Background: a suction tool's coupling block hangs from a robot arm by a ball that a setter can aim and clamp. Design the ball and its fixing to the block. Measure from the block's back face.

- The block is aluminium, with an M12 hole tapped through its 26 mm.
- The jaws have 28.5 mm spherical seats and are 21 mm wide, centred on the ball. They grip with 30 kN.
- The arm behind the jaws is a 25 mm tube that runs parallel to the block's face and must clear it.
- Aim: 12 degrees each way.
- A stuck sheet pulls with 550 N, up to 140 mm from the ball's centre.
- It is tightened once, with a spanner, to 60 N·m.
- Yearly need: 300, for oily press shops.

The neck decides this piece. It must be thin enough for the aim and still carry the pull. At 13 mm it leaves 13 degrees before the fillet at the ball meets the jaws. The load there is 550 × 127 mm = 70 N·m, which over 216 mm³ is 325 MPa, so it is turned from 42CrMo4, with 1 mm fillets at both ends of the neck.

The ball's centre stands 20.5 mm out, which keeps the 25 mm arm 8 mm off the block. The ball's far end is cut flat 12.5 mm beyond the centre. The flat stays outside the seats to nearly 14 degrees.

A 20 mm collar bears on the aluminium and takes the bending while the joint is tight; its 17 mm flats are for the spanner. The M12 stud is 18 mm long, with a 9.5 mm relief under the collar, so that the collar seats fully. Ball and neck are finished in one pass, then the part is blackened.

The model, in CadQuery:

```python
"""Mount ball. z = 0 bears on the block; the ball is at +z."""

import cadquery as cq

MOUNT_OUT = 20.5
MOUNT_SCREW = 12
MOUNT_BALL, MOUNT_END, MOUNT_NECK, MOUNT_THREAD = 28.5, 12.5, 13, 18  # the 28.5 mm ball of press tooling
MOUNT_COLLAR_D, MOUNT_COLLAR_H, MOUNT_AF, MOUNT_RELIEF_D, MOUNT_RELIEF_W, MOUNT_FILLET = 20, 5, 17, 9.5, 3, 1


def turned(points):
    """Revolves a half section (r, z) about Z."""
    return cq.Workplane("XZ").polyline(points).close().revolve(360, (0, 0, 0), (0, 1, 0))


def spanner_flats(af, top, depth):
    return (
        cq.Workplane("XY", origin=(0, 0, top - depth))
        .pushPoints([(af / 2 + 5, 0), (-af / 2 - 5, 0)])
        .box(10, af * 2, depth, centered=(True, True, False))
    )


t, relief, collar = MOUNT_SCREW / 2, MOUNT_RELIEF_D / 2, MOUNT_COLLAR_D / 2
ball = (
    cq.Workplane("XY", origin=(0, 0, MOUNT_OUT))
    .sphere(MOUNT_BALL / 2)
    .workplane(offset=MOUNT_END)
    .split(keepBottom=True)
)
stud = turned([(0, -MOUNT_THREAD), (t - 1.2, -MOUNT_THREAD), (t, 1.2 - MOUNT_THREAD), (t, -MOUNT_RELIEF_W), (relief, -MOUNT_RELIEF_W), (relief, 0),
               (collar, 0), (collar, MOUNT_COLLAR_H), (MOUNT_NECK / 2, MOUNT_COLLAR_H), (MOUNT_NECK / 2, MOUNT_OUT), (0, MOUNT_OUT)])
mount = (
    ball.union(stud)
    .edges("%CIRCLE")
    .filter(lambda e: abs(e.radius() - MOUNT_NECK / 2) < 0.01)
    .fillet(MOUNT_FILLET)
    .cut(spanner_flats(MOUNT_AF, MOUNT_COLLAR_H, MOUNT_COLLAR_H))
)

result = mount
```
